Three gearboxes in each robot have a worm shaft that goes in through a 28 mm bore in the end of the case. This part shuts that bore and takes the shaft's thrust, up to 3.3 kN outward at the elbow's peak load.

The thrust arrives through a bearing's outer ring and a shim, 20 mm inside and 28 mm outside, which ends level with the case's face. The shim's thickness sets the bearings' preload, so the part must pull down flat on it. Four M3 threads stand at 12.5 mm each way from the shaft's axis.

Stay within 20 mm of the axis on three sides and within 4 mm of the face, because a cover passes there. On the fourth side, toward the worm wheel, the limit is 17 mm, where the elbow's case rises from the face in an 8 mm fillet. Grease must stay in and water out. Fitters remove it to change shims. 360 a year.

A flat plate is enough: it has to be stiff, thin and quick to make. I laser cut it from 3 mm 7075-T6, countersink four holes and anodise it. It is 34 mm square with 3 mm corners, which covers the bore and leaves metal round the screws. The holes let the plate go on turned a quarter, so it keeps within 17 mm on all four sides. At 35 mm one way, a plate turned toward the wheel would ride 0.02 mm up the fillet of the elbow's case and not lie flat.

The heads lie flush, so the whole joint stands 3 mm high and leaves 1 mm to the cover. The screws share the thrust: 3,300 / 4 = 825 N each, or about 160 MPa in an M3 thread, which a stainless screw bears.

The inner face has no spigot or step. It is drawn down until it meets the case's face as well as the shim, so the shim's thickness alone decides the preload. With a gap left at the case, the screws' whole pull would go into the bearings. A film of flange sealant, thin enough to let the metal meet, closes the joint, which saves a groove and an O-ring at each of the three places.

The model, in FreeCAD:

```python
"""Worm plate."""

import FreeCAD as App
import Part
from FreeCAD import Vector

CLEARANCE = {2.5: 2.9, 3: 3.4, 4: 4.5, 5: 5.5, 6: 6.6, 8: 9}

THRUST_T = 3
PLATE = (34, 34)  # the plate is square, to fit whichever way it goes on
HOLES = (12.5, 12.5)
SCREW = 3


def square_of(x, y):
    return [(sx * x, sy * y) for sx in (1, -1) for sy in (1, -1)]


def drill(shape, places, d, depth):
    return shape.cut([Part.makeCylinder(d / 2, depth, p - Vector(0, 0, depth)) for p in places])


def countersink(shape, places, d, depth):
    shape = drill(shape, places, CLEARANCE[d], depth)
    height = 0.62 * d
    return shape.cut([Part.makeCone(d / 2, 1.12 * d, height, p - Vector(0, 0, height)) for p in places])


length, width = PLATE
plate = Part.makeBox(length, width, THRUST_T, Vector(-length / 2, -width / 2, 0))
corners = [e for e in plate.Edges if e.BoundBox.ZLength > THRUST_T / 2]
plate = plate.makeFillet(3, corners)
plate = countersink(plate, [Vector(x, y, THRUST_T) for x, y in square_of(*HOLES)], SCREW, THRUST_T)

result = plate
Part.show(result)
```
